This piece ends a robot's forearm and carries the turning hand, whose 12 mm spindle runs in two 12 × 21 × 5 mm bearings under a tilting load of 0.9 N m. From the middle of its back face, six 6 mm rods arrive from behind, 6° off the hand's axis: two straight ones, which end 8.2 mm up, 38 mm to each side and 8.4 mm behind that face, and four bent, less true ones, which end 1 mm behind it, 11.5 up and 17 aside, and 24.5 up and 25 aside. A 37 mm cord drum turns 4.6 to 12 mm ahead of the back face; its two cords, at 45 N each, come in over 25 mm pulleys that are screwed on 7.5 mm up, 42 mm aside and 4 mm behind the back face, leaning in by 20°, and idlers 21.6 mm up and 33 mm aside, and a leather cuff with a 90 mm mouth closes the front. A plastic guard keeps the cords in place, with its rim 0.3 mm off the drum; two M3 screws hold it, 7.9 mm up and 29 mm aside. An M5 screw 35 mm below the axis stops the hand's turn. Behind, the ring carries a block for two hoses, on two M3 screws 30 and 37.5 mm up, and an angle sensor's board, on two M2 screws 16 mm apart. One muscle's cord is anchored in an eyelet with a 3 mm shank, 8 mm down and 38.5 mm to the right, seen from behind. Five are wanted a year.

Everything at the wrist is located from this ring, so I mill it from 6061 plate, back and front, and bore the rod seats on an angle plate at 6°.

The front is a shallow dish 92 mm across with a 4 mm floor, where the drum and idlers run. Its 90.2 mm lip carries the cuff. The flats and the cords' notches shorten the lip's girth to 281.5 mm, 1.2 mm less than the cuff's, so a tie has to draw the cuff tight and hold it.

A 4 mm floor can't hold the bearings. A rib 16.5 mm deep crosses the back and takes them with centres 10 mm apart: 0.9 N m then loads each with 90 N. The same rib carries the straight rods and the inner bent ones; the upper pair has bosses of its own. Bent rods get 6.2 mm seats and straight ones 6.1, all with lead-ins, so that six ends can enter together.

Two flats on the rim, leaning 20°, give each pulley a square seat. The floor has no windows for threading the drum, as the cord guard's rim would shut its grooves off from them: both cords have to be laid in their grooves before the spindle goes in. Behind the pin that holds both cords in the drum, the floor runs on unbroken, 0.6 mm off the drum, and keeps the pin in should its glue fail. Two 20 mm windows would lay that pin bare at about 39° of turn to each side.

The model, in CadQuery:

```python
"""Wrist ring. Origin in the middle of the back face, from which the rib stands out behind; Z toward the hand, X up, Y to the right as seen from behind."""

import math
import cadquery as cq

RING_AT = (208.5, 0, -9)  # middle of the wrist ring's back, in the forearm: X toward the hand, Y to the near side
CANT = 6  # the hand's axis dips by this angle against the side rods
SIDES = (1, -1)
PITCH = {2: 0.4, 2.5: 0.45, 3: 0.5, 4: 0.7, 5: 0.8, 12: 1}
CLEARANCE = {2: 2.4, 2.5: 2.9, 3: 3.4, 4: 4.5, 5: 5.5}
COUNTERSINK = {3: 6.8, 4: 9}
LEAD_IN = 0.3
EYELET = (1.5, 3, 4.5)
IDLER_HUB = 5.2
SENSOR_WINDOW = 10
SIDE_ROD_Y = 38
RING_D, RING_T, RING_FLOOR = 92, 10, 4  # the floor also shuts in the drum's cord pin
LIP_D, LIP_END, RECESS_D = 90.2, 14, 84  # a tie holds the cuff on the lip
RIB_H, RIB_TOP, RIB_BOSS_D, RIB_FILLET = 16.5, 16.5, 28, 4
UPPER_SEAT, INNER_SEAT, SEAT_FLOOR = (24.5, 25), (11.5, 17), -1
SEAT_BOSS_D, SEAT_BOSS_H, SEAT_SCREW = 10, 6, 4.5
TRUSS_FIT, SIDE_FIT = (6.2, 0.8), (6.1, 0.4)  # seats of the bent and of the straight rods: diameter, lead-in
SIDE_ROD_END, SIDE_SET_SCREW = 201, -12
RIM_HOLE_D, RIM_HOLE_Z, RIM_HOLE_ANGLES = 2.5, 7, (35, 125)  # from the top, to each side
PULLEY_PITCH = 11
PULLEY_LEAN = 20  # its plane leans in toward the idler
RING_FLAT = 42.2
PULLEY_ALONG = -7.4
PULLEY_TAP = 8
CORD_PLANE = 7
IDLER_AT, IDLER_BOSS = (38.5, 9), 1  # out and along, as the pulley
RING_NOTCH = (-12, 19)
RING_ANCHOR = (-8, 38.5)
WRIST_BEARING = (12, 21, 5)  # 6801
SPACER_L = 5
BEARING_FLOOR = RING_FLOOR - 2 * WRIST_BEARING[2] - SPACER_L
RELIEF_D, RELIEF_FLOOR = 19, -14
WRIST_STOP_R = 35
GUARD_SCREW_AT = (30, -2.5)
GUARD_TAP = 7.5
BLOCK_SCREWS = (30, 37.5)
BOARD_PITCH = 16
X, Z = cq.Vector(1, 0, 0), cq.Vector(0, 0, 1)


def frame(at=(0, 0, 0), z=Z, x=None):
    """The plane at a point whose normal runs along z."""
    return cq.Plane(at, x, z)


def polar(radius, degrees):
    return radius * math.cos(math.radians(degrees)), radius * math.sin(math.radians(degrees))


def bore(body, places, d, depth):
    """A hole down the -Z of each place."""
    for place in places:
        body = body.copyWorkplane(cq.Workplane(place)).hole(d, depth)
    return body


def countersunk(body, places, d, mouth_d, depth):
    """A hole with a 45 degree mouth."""
    for place in places:
        body = body.copyWorkplane(cq.Workplane(place)).cskHole(d, mouth_d, 90, depth)
    return body


def core_depth(d, depth):
    return depth + 2 * PITCH[d]


def tapped(body, places, d, depth):
    """A blind thread, with its core hole running on."""
    body = bore(body, places, d, depth)
    return bore(body, places, d - PITCH[d], core_depth(d, depth))


ROD_WAY = cq.Vector(math.sin(math.radians(CANT)), 0, math.cos(math.radians(CANT)))  # the forearm's rods, as the ring sees them
RING_IN_FOREARM = frame(RING_AT, cq.Vector(ROD_WAY.z, 0, -ROD_WAY.x), ROD_WAY)
BOARD_SCREWS = [frame((0, side * BOARD_PITCH / 2, -RIB_H), Z * -1) for side in SIDES]
INNER_SEATS, UPPER_SEATS = [[cq.Vector(x, -side * y, SEAT_FLOOR) for side in SIDES] for x, y in (INNER_SEAT, UPPER_SEAT)]
SIDE_SEATS = [RING_IN_FOREARM.toLocalCoords(cq.Vector(SIDE_ROD_END, side * SIDE_ROD_Y, 0)) for side in SIDES]


def on_flat(side, out, along, z):
    """A point of the ring, measured from its axis across and along the leaning flat of one side."""
    lean = math.radians(PULLEY_LEAN)
    return cq.Vector(out * math.sin(lean) + along * math.cos(lean), -side * (out * math.cos(lean) - along * math.sin(lean)), z)


def flat_frame(side, out, along, z):
    return frame(on_flat(side, out, along, z), on_flat(side, 1, 0, 0), Z)


PULLEY_SEATS = [flat_frame(side, RING_FLAT, PULLEY_ALONG, CORD_PLANE - PULLEY_PITCH) for side in SIDES]
IDLER_SEATS = [on_flat(side, *IDLER_AT, RING_FLOOR + IDLER_BOSS) for side in SIDES]
GUARD_SCREWS = [frame(on_flat(side, *GUARD_SCREW_AT, RING_FLOOR)) for side in SIDES]
SIDE_SET_SCREWS = [frame((0, -side * SIDE_ROD_Y, SIDE_SET_SCREW), X * -1) for side in SIDES]
SIDE_ROD_HEIGHT = SIDE_SEATS[0].x + (SIDE_SET_SCREW - SIDE_SEATS[0].z) * math.tan(math.radians(CANT))
SPACER_SCREW = frame((-RIB_BOSS_D / 2, 0, BEARING_FLOOR + WRIST_BEARING[2] + SPACER_L / 2), X * -1)
RIM_HOLES = [frame((*polar(RING_D / 2, side * angle), RIM_HOLE_Z), cq.Vector(*polar(1, side * angle), 0)) for angle in RIM_HOLE_ANGLES for side in SIDES]


def ring_blank():
    """The wrist ring without its holes."""
    blank = (
        cq.Workplane("XZ")
        .polyline([(0, 0), (RING_D / 2, 0), (RING_D / 2, RING_T), (LIP_D / 2, RING_T), (LIP_D / 2, LIP_END), (RECESS_D / 2, LIP_END), (RECESS_D / 2, RING_FLOOR), (0, RING_FLOOR)])
        .close()
        .revolve(360, (0, 0, 0), (0, 1, 0))
    )
    rib = (  # carries the spindle's bearings, four rods and the pulleys
        cq.Workplane("XY")
        .moveTo(RIB_TOP / 2, 0)
        .rect(RIB_TOP, 2 * RING_D)
        .extrude(-RIB_H)
        .union(cq.Workplane("XY").circle(RIB_BOSS_D / 2).extrude(-RIB_H))
        .edges("|Z")
        .edges(cq.selectors.BoxSelector((-1, -RIB_BOSS_D, -RIB_H), (1, RIB_BOSS_D, 0)))
        .fillet(RIB_FILLET)
        .intersect(cq.Workplane("XY").circle(RING_D / 2).extrude(-RIB_H))
    )
    boss_edge = UPPER_SEAT[1] + SEAT_BOSS_D
    bosses = (
        cq.Workplane("XY")
        .moveTo(RIB_TOP / 2, 0)
        .rect(RIB_TOP, 3 * UPPER_SEAT[1])
        .extrude(-SEAT_BOSS_H)
        .union(
            cq.Workplane("XY")
            .pushPoints([(RIB_TOP, side * UPPER_SEAT[1]) for side in SIDES])
            .slot2D(2 * (UPPER_SEAT[0] - RIB_TOP) + SEAT_BOSS_D, SEAT_BOSS_D)
            .extrude(-SEAT_BOSS_H)
        )
        .edges("|Z")
        .edges(cq.selectors.BoxSelector((RIB_TOP - 1, -boss_edge, -SEAT_BOSS_H), (RIB_TOP + 1, boss_edge, 0)))
        .fillet(RIB_FILLET - 0.5)
    )
    blank = blank.union(rib).union(bosses)
    for side in SIDES:
        blank = blank.cut(cq.Workplane(flat_frame(side, RING_FLAT, 0, 0)).box(RING_D, RING_D, RING_D, centered=(True, True, False)))
        notch = cq.Workplane(flat_frame(side, RING_FLAT - RING_T, sum(RING_NOTCH) / 2, RING_FLOOR))  # the cord comes in here
        blank = blank.cut(notch.box(LIP_END, RING_NOTCH[1] - RING_NOTCH[0], RING_T, centered=(False, True, False)))
    return blank


def rod_seats(body, floors, face, fit):
    """Seats that open at a face behind the ring, with their lead-ins."""
    d, lead_in = fit
    over = lead_in + 0.5
    for floor in floors:
        depth = (floor.z + face) / ROD_WAY.z + over
        body = countersunk(body, [frame(floor - ROD_WAY * depth, ROD_WAY * -1)], d, d + 2 * (lead_in + over), depth)
    return body


ring = ring_blank()
ring = ring.union(cq.Workplane("XY").pushPoints(IDLER_SEATS).circle(IDLER_HUB / 2).extrude(-IDLER_BOSS))
ring = bore(ring, [frame(place) for place in IDLER_SEATS], 3, RING_FLOOR + IDLER_BOSS)

middle = [frame((0, 0, RING_FLOOR))]
ring = countersunk(ring, middle, WRIST_BEARING[1], WRIST_BEARING[1] + 2 * LEAD_IN, RING_FLOOR - BEARING_FLOOR)
ring = bore(ring, middle, RELIEF_D, RING_FLOOR - RELIEF_FLOOR)
ring = bore(ring, middle, SENSOR_WINDOW, RING_FLOOR + RIB_H)
ring = countersunk(ring, [frame((x, 0, RING_FLOOR)) for x in BLOCK_SCREWS], CLEARANCE[3], COUNTERSINK[3], RING_FLOOR)
ring = bore(ring, [frame((-WRIST_STOP_R, 0, RING_FLOOR))], 5, RING_FLOOR)
ring = bore(ring, [frame((*RING_ANCHOR, RING_FLOOR))], EYELET[1], RING_FLOOR)

ring = rod_seats(ring, INNER_SEATS, RIB_H, TRUSS_FIT)
ring = rod_seats(ring, UPPER_SEATS, SEAT_BOSS_H, TRUSS_FIT)
ring = rod_seats(ring, SIDE_SEATS, RIB_H, SIDE_FIT)
ring = tapped(ring, GUARD_SCREWS, 3, GUARD_TAP)
# the countersinks run on past the screw heads, and the holes end in the open rod seats
seat_screws = [frame(floor + ROD_WAY * (SEAT_SCREW + 1.2), ROD_WAY) for floor in INNER_SEATS + UPPER_SEATS]
ring = countersunk(ring, seat_screws, CLEARANCE[4], COUNTERSINK[4] + 2 * 1.2, 2 * SEAT_SCREW)
ring = tapped(ring, PULLEY_SEATS, 4, PULLEY_TAP)
ring = bore(ring, SIDE_SET_SCREWS, 3, SIDE_ROD_HEIGHT)
ring = bore(ring, [SPACER_SCREW], 3, RIB_BOSS_D / 4)
ring = bore(ring, BOARD_SCREWS, 2, RIB_H + RELIEF_FLOOR)
ring = bore(ring, RIM_HOLES, RIM_HOLE_D, RING_D - RECESS_D - 2)

result = ring
```
